Two copper parts in each contactor pole are clamped on one cross bolt, yet the 160 A between them must flow through a blowout coil and not straight across. An insulating spacer keeps them apart.
- On one side: the flat upper terminal, wider than the spacer.
- On the other: the end of a copper tube, 14 mm outside and 10 mm inside.
- Gap between them: 1.5 mm, already fixed because both are brazed to the coil's circuit beforehand. The spacer goes in sideways afterwards.
- A plastic spigot, 9.8 mm in diameter, is then pushed through terminal and spacer into the tube.
- The M5 cross bolt squeezes the stack for life.
- Voltage across the spacer: only the drop along the coil.
- Room: 26 mm diameter round the bolt's axis.
- Locked, dry cabinet, 40 °C air; 36,000 a year.

The voltage here is tiny; what counts is that the spacer stays whole under a bolt's pressure. Vulcanised fibre is tough in compression and comes as sheet, so a steel-rule die cuts the washers at little cost. It takes up moisture, which rules it out in damp places, but this cabinet is dry.

It is 1.5 mm thick to fill the gap. Being a plain flat ring, it slides in from the side after brazing, whose heat would char it. The spigot then passes through its 10.2 mm bore and keeps it in place.

The outside diameter is 17 mm, against 14 mm for the tube. The 1.5 mm rim keeps the tube's edge, with any burr on it, away from the terminal. The rim also covers the tube's end when the washer sits slightly off centre on the spigot.

The part in CadQuery (millimetres):

```python
"""Fibre washer."""

import cadquery as cq

TUBE_BORE = 10
CARRIER_X = 1
CARRIER_W = 16
STRAP_X = -11.5
STRAP_T = 3

FIBRE_D, FIBRE_BORE, FIBRE_T = 17, TUBE_BORE + 0.2, CARRIER_X - CARRIER_W / 2 - STRAP_X - STRAP_T

result = cq.Workplane("XY").circle(FIBRE_D / 2).circle(FIBRE_BORE / 2).extrude(FIBRE_T)
```
